In a robot's hollow shoulder drive, this part joins the motor's rotor to the reducer's input and carries the rear bearing and the encoder. Heights run from the input's end face, away from the reducer.

- Reducer input: 54 mm outside, 36 mm bore, six M4 threads on a 45 mm circle. Its outside is free for 6 mm behind the face.
- Rotor ring: bore 63 mm, from 4 to 23 mm.
- Ball bearing 60 × 78 × 10 mm, from 33 to 43 mm. A spring pushes it away from the reducer with 80 N.
- Encoder hub: bore 60 mm, from 46 mm. Its disc covers the shaft's end from 52.6 mm.
- A fixed housing lip, bore 70 mm, stands at 29 to 31 mm.
- A cable tube, 34 mm across, runs through the middle. It is fixed in the robot's arm and turns slowly with it.
- 3,333 rpm, 4.3 N m peak.
- 600 a year.

Everything sits on one axis, so this is a turned part, in C45 from hollow bar, with six holes drilled afterwards.

A recess 54.03 mm wide and 4 mm deep centres it on the reducer's input. Behind a 5 mm web the bore opens to 53 mm, which lets the M4 heads in. The web's own 36 mm bore clears the cable tube by 1 mm all round.

Outside, a 66 mm collar stops the rotor at 4 mm. The 62.96 mm seat leaves room for retaining compound. The step down to 60.01 mm gives the pressed bearing a shoulder 1.5 mm high.

The spring pushes the bearing off that shoulder, so a groove of 57 × 2.15 mm behind it takes a snap ring. Only 2 mm of wall is left there, but the drive torque runs between rotor and reducer and never reaches it.

The last length is 59.97 mm, so the encoder hub slides on. The shaft ends at 52 mm, just under the disc.

The part in FreeCAD (millimetres):

```python
"""J1 rotor shaft. The end face of the reducer's input lies at z = 39.5; z runs away from the reducer."""

import math
import FreeCAD as App
import Part
from FreeCAD import Vector

input_z, bore = 39.5, 36
in_d, in_pcd, in_m = 54, 45, 4
stack, winding, rotor_bore = 15, 6, 63
journal, bearing_w, hollow = 60, 10, 53
BEARING_LIP = 2
WAVE_ROOM = 2
SNAP_RING, SNAP_GROOVE = (5, 2, 8), (1.5, 2.15)
stack_z = input_z + 6
lip_z = stack_z + stack + winding + 2
bearing_z = lip_z + BEARING_LIP + WAVE_ROOM
end_z = bearing_z + bearing_w + 1
groove_d, groove_z = journal - 2 * SNAP_GROOVE[0], bearing_z + bearing_w
hub_z = groove_z + SNAP_RING[1] + 1
CLEAR = {3: 3.4, 4: 4.5, 5: 5.5, 6: 6.6, 10: 11, 12: 13.5}


def circle_of(pcd, count, start=0.0):
    return [(pcd / 2 * math.cos(a), pcd / 2 * math.sin(a)) for a in (math.radians(start + 360 * k / count) for k in range(count))]


def broken(line):
    """A turned outline of (diameter, z) corners; a third number chamfers that corner."""
    out = []
    for k, (d, z, *edge) in enumerate(line):
        for other in (line[k - 1], line[(k + 1) % len(line)]) if edge else ():
            share = edge[0] / math.hypot((other[0] - d) / 2, other[1] - z)
            out.append((d + (other[0] - d) * share, z + (other[1] - z) * share))
        out += [] if edge else [(d, z)]
    return out


def half_section(line):
    points = [Vector(d / 2, 0, z) for d, z in broken(line)]
    return Part.Face(Part.makePolygon(points + points[:1]))


def recess(d0, d1, z0, z1):
    return half_section([(d0, z0), (d1, z0), (d1, z1), (d0, z1)])


def turned(face):
    return face.revolve(Vector(0, 0, 0), Vector(0, 0, 1), 360)


def shaft_outline():
    start, rotor, top = input_z - 4, stack_z - 2, hub_z + 6
    outside = [(rotor_bore + 3, start, 0.5), (rotor_bore + 3, rotor), (rotor_bore - 0.04, rotor), (rotor_bore - 0.04, bearing_z),
               (journal + 0.01, bearing_z), (journal + 0.01, end_z - 1), (journal - 0.03, end_z), (journal - 0.03, top, 0.8)]  # k5 under the bearing
    inside = [(hollow, top, 0.5), (hollow, input_z + 5), (bore, input_z + 5), (bore, input_z), (in_d + 0.03, input_z), (in_d + 0.03, start, 0.5)]
    return outside + inside


def shaft_groove():
    """For the snap ring: a diameter clear of the journal, groove diameter, from, to."""
    return journal + 1, groove_d, groove_z, groove_z + SNAP_GROOVE[1]


shaft = turned(half_section(shaft_outline()))
shaft = shaft.cut(turned(recess(*shaft_groove())))
for x, y in circle_of(in_pcd, 6):
    shaft = shaft.cut(Part.makeCylinder(CLEAR[in_m] / 2, 7, Vector(x, y, input_z - 1)))

result = shaft
Part.show(result)
```
